A solar panel washing robot carries a brush head that swings on a pivot ahead of its front beam, and this part halts the head at both ends of its travel. Measured from the middle of the beam's front face, which has two slots for M5 nuts 10 mm above and below, the pivot axis lies 70 mm out and level; a plate on the head, 90 mm wide and 6 mm thick, passes beneath that axis with its faces 43 and 49 mm from it, rising to the rear at 30 degrees. At rest the plate's upper rear edge presses upward with up to 205 N and must be held 22 mm below the datum and 22 mm out, and after 19 degrees of lift the plate must be caught from below, outdoors and in spray, on 200 robots a year.

The plate needs a face above it and an edge below it, so one block gets two shelves with a 21 mm gap between them. The upper foot has its underside 22 mm below the beam's middle and reaches 46 mm out, well past the contact. The lower lip's top lies 43 mm down and ends 35 mm out, where the plate's underside meets it after 19 degrees.

I mill it from 6061, because both stops then keep their distance without a weld. Foot and lip are 6 mm thick on an 8 mm back. The load bends the foot with 205 N x 14 mm / (84 x 6² / 6 mm³) = 5.7 MPa, even without the two 6 mm gussets at its ends. The pocket between the gussets has 4.5 mm corners, which an 8 mm cutter can turn in. Four clearance holes, 52 mm apart in two rows, meet the beam's slots.

The model, in CadQuery:

```python
"""Stop bracket. The base lies on z = 0, y points up from the beam's middle. The head's plate moves between foot and lip."""

import cadquery as cq

CLEAR = {3: 3.4, 4: 4.5, 5: 5.5, 6: 6.6, 8: 9}
PROFILE_H = 40
SLOT_PITCH = 20
FRAME_Z = 130
STOP_W, STOP_OUT, STOP_BASE, STOP_GUSSET, STOP_SCREW, STOP_SLOPE, STOP_CORNER = 84, 46, 8, 6, 26, (10, 36), 4.5
STOP_FOOT = (108, 114)
STOP_LIP, LIP_OUT = (81, 87), 35  # ends the head's lift

top, (foot0, foot1), (lip0, lip1) = PROFILE_H / 2, (z - FRAME_Z for z in STOP_FOOT), (z - FRAME_Z for z in STOP_LIP)

pocket = (
    cq.Workplane("XY", origin=(0, foot1 + PROFILE_H, STOP_BASE))
    .rect(STOP_W - 2 * STOP_GUSSET, 2 * PROFILE_H)
    .extrude(STOP_OUT)
    .edges("|Z")
    .fillet(STOP_CORNER)
)

bracket = (
    cq.Workplane("YZ")
    .polyline([
        (lip0, 0), (top, 0), (top, STOP_SLOPE[0]), (foot1, STOP_SLOPE[1]), (foot1, STOP_OUT), (foot0, STOP_OUT), (foot0, STOP_BASE),
        (lip1, STOP_BASE), (lip1, LIP_OUT), (lip0, LIP_OUT),
    ])
    .close()
    .extrude(STOP_W / 2, both=True)
    .cut(pocket)
    .copyWorkplane(cq.Workplane("XY", origin=(0, 0, STOP_BASE)))
    .rarray(2 * STOP_SCREW, SLOT_PITCH, 2, 2)
    .hole(CLEAR[5])
)

result = bracket
```
